Needed: 200,000 front panels a year for a slide-in server power supply. The panel carries the mains inlet and the handle and lets the cooling air out. Datum: case's left face x 0, module front y 0, underside z 0 (mm). The case is 55x40, of 0.8 sheet bent to an inside radius of 1; its floor, lid and right wall begin at y 17, and its left wall runs to the front.

- Inlet, upright: body 19.6x27.2, centre x/z 20.7/20; lugs catch 0.8 behind its flange.
- Handle: 2.9 screws at x/z 38.1/6.3 and 38.1/32.5, pulled with 150 N at z 20. Lamp clip, hole 4.4, at 38.1/26.
- Latch strip, 12.4 high about z 20, inner face at x 1.6, swings inward; stop it after 5 to 7. Its catches fill y 5.5–13.5, z 10.1–29.9.
- Rivets 2.4 at y/z 9/6.8, 9/33.2 left; 21.7/14.3, 21.7/28 right.
- M3 lid screw at x/y 44.5/22.
- 2 l/s must leave forward; a bay covers top, bottom and sides.

With the bay round it, only the front can pass air, and the inlet and handle fill most of that. So the right side slants back from x 43.5 at the front to the case wall at y 17. The pocket this leaves opens forward, and the slanted face has about 280 mm² of vents. Top and bottom have vents too, but the bay covers most of them.

It is one blank of galvanised steel, 0.8 thick as the inlet's lugs require, folded in a progressive die. Flanges lie inside the case walls for the rivets. The roof runs on under the lid to y 26.5 and has a drawn, tapped collar for the lid screw.

A notch 13.8 high clears the latch strip by 0.7 above and below. Its edge at x 7.6 stops the strip after 6.0.

The upper handle screw takes about 78 N. Both screws lie within 6 mm of a folded edge, which stiffens the sheet; this is to be tested.

The model, in FreeCAD:

```python
"""Nose."""

from math import atan2, cos, degrees, hypot, radians, tan
import FreeCAD as App
import Part
from FreeCAD import Vector

W = 55
H = 40
T, R = 0.8, 1.0  # sheet, and the inside radius of its bends
BEND = T + R
SEAM = 17  # where base and cover begin
TOP_SCREW = (44.5, 22)
M3 = 3
M3_CLEAR = 3.4
COLLAR_H = 1
RIVET_HOLE = 2.5
RIGHT_RIVETS = ((21.7, 14.3), (21.7, 28))
LEFT_RIVETS = ((9, 6.8), (9, 33.2))
NOSE_W, NOSE_TAPER, NOSE_END = 43.5, 0.8, 26.5
CHIN_END = 18.5  # of the bottom flap
NOSE_Z = (T, H - T - NOSE_TAPER)  # bottom and top of the front face
WING_RUN = W - T - NOSE_W
WING_ANGLE, WING_LEN = degrees(atan2(SEAM, WING_RUN)), hypot(SEAM, WING_RUN)
VENT, VENT_SHORT, VENT_R = 4, 1.8, 0.5
TOP_VENT_X, TOP_VENT_PITCH = 4.4, 5.15
TOP_VENTS = ((4.4, VENT_SHORT, 8), (8.4, VENT, 9), (13.5, VENT, 9))  # y, length, count
WING_VENT, WING_VENT_S, WING_VENT_Z, WING_PITCH = 3.7, 4.6, 33.9, (4.9, 5.15)
FRONT_VENT_X, FRONT_VENT_W = 5.3, 3.6
FRONT_VENTS = ((12.8, 3.6), (8.6, VENT_SHORT))  # from the middle height, and height
LEAF_W = 12.4
TOOTH_Z = (4.9, 9.9)
LATCH_PLAY = 0.7
NOTCH_X, NOTCH_H = 7.6, LEAF_W + 2 * LATCH_PLAY
INLET_X = 20.7
INLET_BODY = (19.6, 27.2, 16)
HANDLE_X = 38.1
HANDLE_SCREWS = (6.3, 32.5)
LAMP_Z = 26
LAMP_HOLE = 4.4


def span(x0, x1, y0, y1, z0, z1):
    """A box from its six faces."""
    return Part.makeBox(x1 - x0, y1 - y0, z1 - z0, Vector(x0, y0, z0))


def prism(points, height):
    """A polygon in XY, extruded along Z."""
    points = [Vector(*p) for p in points]
    return Part.Face(Part.makePolygon(points + points[:1])).extrude(Vector(0, 0, height))


def opening(x, y, width, height, radius=VENT_R):
    """Cutter for a rounded rectangle, reaching 2 T to either side of XY."""
    block = span(x - width / 2, x + width / 2, y - height / 2, y + height / 2, -2 * T, 2 * T)
    upright = [e for e in block.Edges if abs(e.tangentAt(e.FirstParameter).z) > 0.5]
    return block.makeFillet(radius, upright)


def bent(points, t=T, r=R):
    """Section of a bent sheet whose middle runs through the points."""
    points = [Vector(*p) for p in points]
    side = Vector(0, 0, t / 2)
    last = points[0] - (points[1] - points[0]).normalize().cross(side)
    edges = []
    for path in (points, points[::-1]):  # out along one side, back along the other
        ways = [(b - a).normalize() for a, b in zip(path, path[1:])]
        here = path[0] + ways[0].cross(side)
        edges.append(Part.LineSegment(last, here))
        last = here
        for corner, a, b in zip(path[1:], ways, ways[1:]):
            angle = a.getAngle(b)
            setback = (r + t / 2) * tan(angle / 2)
            here = corner - a * setback + a.cross(side)
            end = corner + b * setback + b.cross(side)
            inward = (b - a).normalize()
            centre = corner + inward * ((r + t / 2) / cos(angle / 2))
            middle = centre - inward * (here - centre).Length
            edges.append(Part.LineSegment(last, here))
            edges.append(Part.Arc(here, middle, end))
            last = end
        here = path[-1] + ways[-1].cross(side)
        edges.append(Part.LineSegment(last, here))
        last = here
    return Part.Face(Part.Wire([e.toShape() for e in edges]))


low, high = NOSE_Z
gap = BEND + 0.3  # the bends end so far short of the corners
upright = App.Rotation(Vector(1, 0, 0), 90)
front = App.Placement(Vector(0, 0, 0), upright)
wing = App.Placement(Vector(NOSE_W, 0, 0), App.Rotation(Vector(0, 0, 1), WING_ANGLE) * upright)
roof = App.Placement(Vector(0, 0, high), App.Rotation(Vector(1, 0, 0), degrees(atan2(NOSE_TAPER, SEAM))))
floor = App.Placement(Vector(0, 0, low), App.Rotation())

# top, front and bottom; the top's seam with the cover runs right across
flaps = bent(
    [(CHIN_END, low + T / 2), (T / 2, low + T / 2), (T / 2, high - T / 2), (SEAM, H - 1.5 * T), (NOSE_END, H - 1.5 * T)]
).extrude(Vector(0, 0, W))
flaps.Placement = App.Placement(Vector(0, 0, 0), App.Rotation(Vector(1, 1, 1), 120))  # section in YZ
outline = prism(
    [
        (T + 0.1, gap),
        (NOSE_W + WING_RUN * gap / SEAM, gap),
        (W - T - 0.1, SEAM - 0.2),
        (W - T - 0.1, NOSE_END),
        (T + 0.1, NOSE_END),
    ],
    H,
).fuse(span(T + gap, NOSE_W - 1.3, 0, SEAM, 0, H))
flaps = flaps.common(outline)
# the bottom flap clears the base's bends
flaps = flaps.cut(span(0, BEND + 0.2, SEAM - 1, NOSE_END, 0, H / 2))
flaps = flaps.cut(span(W - BEND - 0.2, W, 0, NOSE_END, 0, H / 2))

top_vents = Part.makeCompound([
    opening(TOP_VENT_X + k * TOP_VENT_PITCH, y, VENT, length)
    for y, length, count in TOP_VENTS
    for k in range(count)
])
# a web stays along the slanted edge
web = prism([(NOSE_W - 1.4, 0), (W, 0), (W - T - 1.4, SEAM)], 6 * T)
web.translate(Vector(0, 0, -3 * T))
top_vents = top_vents.cut(web)
for plane in (roof, floor):  # top and bottom have the same vents
    vents = top_vents.copy()
    vents.Placement = plane
    flaps = flaps.cut(vents)

# left ears, front, slanted wing and right flange
corners = [T / 2 * tan(radians(a / 2)) for a in (WING_ANGLE, 90 - WING_ANGLE)]
nose = bent(
    [(1.5 * T, SEAM - 3), (1.5 * T, T / 2), (NOSE_W - corners[0], T / 2), (W - 1.5 * T, SEAM + corners[1]), (W - 1.5 * T, NOSE_END)]
).extrude(Vector(0, 0, high - low - 2 * gap))
nose.translate(Vector(0, 0, low + gap))
s0, s1, edge = 1.5, WING_LEN - 1, T + 0.15
plate = prism(
    [(s0, low + edge), (s1, low + edge), (s1, high - edge + NOSE_TAPER * s1 / WING_LEN), (s0, high - edge)],
    -T,
)
plate.Placement = wing
nose = nose.fuse(plate)
nose = nose.fuse(flaps)

columns = [WING_VENT_S + k * WING_PITCH[0] for k in range(3)]
wing_vents = Part.makeCompound(
    [opening(s, WING_VENT_Z - row * WING_PITCH[1], WING_VENT, VENT) for s in columns for row in range(6)]
    + [
        opening(s, WING_VENT_Z - 6 * WING_PITCH[1] + (VENT - VENT_SHORT) / 2, WING_VENT, VENT_SHORT)
        for s in columns
    ]
)
wing_vents.Placement = wing
nose = nose.cut(wing_vents)

# room for the latch between the ears
reach = TOOTH_Z[1] + LATCH_PLAY
nose = nose.cut(span(0, NOTCH_X, 0, SEAM, (H - NOTCH_H) / 2, (H + NOTCH_H) / 2))
nose = nose.cut(span(0, NOTCH_X, BEND + 1.6, SEAM, H / 2 - reach, H / 2 + reach))

front_vents = Part.makeCompound([
    opening(FRONT_VENT_X, middle, FRONT_VENT_W, height)
    for z, height in FRONT_VENTS
    for middle in (H / 2 - z, H / 2 + z)
])
front_vents.Placement = front
nose = nose.cut(front_vents)
inlet = opening(INLET_X, H / 2, INLET_BODY[0] + 0.2, INLET_BODY[1] + 0.2, 1)
inlet.Placement = front
nose = nose.cut(inlet)
for z in HANDLE_SCREWS:
    nose = nose.cut(Part.makeCylinder(M3_CLEAR / 2, T, Vector(HANDLE_X, 0, z), Vector(0, 1, 0)))
nose = nose.cut(Part.makeCylinder(LAMP_HOLE / 2, T, Vector(HANDLE_X, 0, LAMP_Z), Vector(0, 1, 0)))

for x, rivets in ((T, LEFT_RIVETS), (W - 2 * T, RIGHT_RIVETS)):
    for y, z in rivets:
        nose = nose.cut(Part.makeCylinder(RIVET_HOLE / 2, T, Vector(x, y, z), Vector(1, 0, 0)))

# extruded and tapped M3 hole
screw = Vector(*TOP_SCREW, H - T)
nose = nose.fuse(Part.makeCylinder((M3 + T) / 2, T + COLLAR_H, screw, Vector(0, 0, -1)))
nose = nose.cut(Part.makeCylinder(M3 / 2, T + COLLAR_H, screw, Vector(0, 0, -1)))

result = nose.removeSplitter()
Part.show(result)
```
